- A drone stands and hovers nose up, and its 3.3 kg battery then rests on its rear end. This piece takes that weight.
- Datum: the tray floor, z up from it; x from the centre line.
- Behind it: the tray's flat rear wall, with an opening for the leads, x ±28, z 14.5 to 59.5.
- Above it: a ramp begins at z = 72.5 and juts 4.5 mm from the wall. The pack must not rest on the ramp.
- Below it: the bare tray floor. The pack lies on a 2 mm mat, which begins 2 mm ahead of this piece.
- Pack: 88 mm wide, 100 high.
- Load: 32 N standing, about 260 N at touchdown.
- Annual need: 50.

The ramp sets the thickness. At 5 mm, the rubber holds the pack 0.5 mm clear of it. I cut the piece from EPDM sheet and glue it to the rear wall.

It spans 84 mm in width and z = 3 to 71.5, so it stays clear of the floor and under the ramp. A window of 56 x 45 mm matches the wall's opening for the leads. That leaves a closed frame of about 3,300 mm² round them. The top 30 mm of the pack's end stands free.

At touchdown 260 N gives 0.08 MPa on average. The pack's weight acts 15 mm above the frame's middle, which brings about 0.15 MPa at the top edge. With an assumed modulus of 4 MPa the rubber yields about 0.2 mm there, so the pack stays off the ramp.

CAD program (CadQuery, mm):

```python
"""Battery bumper. The pack stands on it in hover and at touchdown.

Drawn flat: y is the height, with its zero 48.5 mm above the tray floor, and z is the thickness, from the pack to the rear wall.
"""

import cadquery as cq

PLATE_T = 1.5
BAR = 8
BAR_Z = 55.5
DECK_Z = -BAR_Z + BAR / 2 + PLATE_T  # its upper face
TRAY_Z = DECK_Z - PLATE_T
TRAY_T = 3
BATTERY = (88, 200, 100)
BUMPER_T = 5
BUMPER_TOP = 23
LEAD_WINDOW = ((-28, 28), (-34, 11))  # behind the pack, for its leads


def window(x, y, radius):
    """A rounded rectangle between the given limits."""
    return (
        cq.Workplane("XY")
        .center(sum(x) / 2, sum(y) / 2)
        .rect(abs(x[1] - x[0]), abs(y[1] - y[0]))
        .extrude(BUMPER_T)
        .edges("|Z")
        .fillet(radius)
    )


bumper = window(
    (2 - BATTERY[0] / 2, BATTERY[0] / 2 - 2), (TRAY_Z + TRAY_T + 3, BUMPER_TOP), 4
).cut(window(*LEAD_WINDOW, 8))

result = bumper
```
